Spacer between the two main plates of a small mobile robot.
- The plates' facing surfaces are 190 mm apart and must stay parallel, because ground guide rods stand between them.
- The lower plate is 3 mm thick with a 6.6 mm hole on the post's axis; the upper is 4 mm thick with a 7 mm hole.
- Both plates are fastened from outside, and the upper one comes off for service.
- Load: at worst one post takes the whole laden robot, 441 N, in compression.
- A wheel carrier slides up and down beside the post, 10 mm from its axis.
- Dry indoor use.
- 12,000 a year.

Length is what matters here: 190 mm, with both ends faced square, sets how parallel the plates lie. Turning from bar does that and makes the threads in line with the axis.

I choose 14 mm aluminium bar. It leaves 3 mm to the sliding carrier, and a shoulder 3 mm wide round the 7 mm hole once the edge is chamfered by 0.5 mm. A much thinner bar would have little left to bear on the plate. Strength is no issue: round the thread there are still 126 mm², so 441 N gives 3.5 MPa.

Each end has an M6 thread 16 mm deep in a hole of 20 mm. A 16 mm screw engages 12 to 13 mm after passing the plate, about twice its diameter, which suits aluminium that is unscrewed for service. Both ends are alike, so the post cannot go in upside down.

The model, in FreeCAD:

```python
"""Long post."""

import FreeCAD as App
import Part
from FreeCAD import Vector

PLATE_Z = 20
PLATE_T = 3
FLOOR_Z = PLATE_Z + PLATE_T
DECK_Z = 213
POST_D = 14
LONG_POST = DECK_Z - FLOOR_Z
END_THREAD, END_DRILL, END_CHAMFER = 16, 20, 0.5  # M6 in both ends of the post


def tapped(body, spots):
    """Blind M6 threads, drilled deeper at the core size."""
    for point, direction in spots:
        body = body.cut(Part.makeCylinder(3, END_THREAD, point, direction))
        body = body.cut(Part.makeCylinder(2.5, END_DRILL, point, direction))
    return body


d = POST_D
length = LONG_POST

bar = Part.makeCylinder(d / 2, length)
bar = bar.makeChamfer(END_CHAMFER, [e for e in bar.Edges if isinstance(e.Curve, Part.Circle)])
bar = tapped(bar, [(Vector(0, 0, length), Vector(0, 0, -1)), (Vector(0, 0, 0), Vector(0, 0, 1))])

result = bar
Part.show(result)
```
